A 20-way flat cable, 25.4 mm wide and 1 mm thick, rolls to and fro under a moving carriage, and at each end of its loop something must hold it down on a flat seat so that no pull reaches the plugs. Each seat takes two M3 screws 34 mm apart, on a line across the cable and centred on it; at one seat a plug's side stands 5.6 mm from that line. The cable must not be crushed however hard the screws are tightened, and 400 are needed a year.

A plain bar across the cable does the job: 42 × 8 × 4 mm, milled from acetal, which insulates and has no hard edge to cut the cable. Half its width is 4 mm, so it clears the plug by 1.6.

The underside has a channel 26 mm wide and 0.85 mm deep. The cable is 1 mm thick, so it is squeezed by 0.15 mm when the bar's ends touch the seat. Further tightening loads the ends and not the cable. The channel leaves 3.15 mm of bar above it.

Two 3.4 mm holes, 34 mm apart, pass the M3 screws. Between each hole and the channel 2.3 mm of solid foot remains, and as much outside it. The shape needs two set-ups and no tool of its own.

CAD program (CadQuery, mm):

```python
"""Ribbon clamp."""

import cadquery as cq

CLEAR = {2: 2.2, 2.5: 2.9, 3: 3.4, 4: 4.5, 6: 6.6}
RIBBON_W = 25.4
RIBBON_T = 1
RIBBON_PINCH = 0.15
BAR_W, BAR_L, BAR_T, BAR_SCREWS = 8, 42, 4, [(0, -17), (0, 17)]

bar = (
    cq.Workplane("XY")
    .box(BAR_W, BAR_L, BAR_T, centered=(True, True, False))
    .edges("|Z")
    .fillet(1)
)
channel = cq.Workplane("XY").box(
    BAR_W + 14, RIBBON_W + 0.6, RIBBON_T - RIBBON_PINCH, centered=(True, True, False)
)
screws = cq.Workplane("XY").pushPoints(BAR_SCREWS).circle(CLEAR[3] / 2).extrude(BAR_T)

result = bar.cut(channel).cut(screws)
```
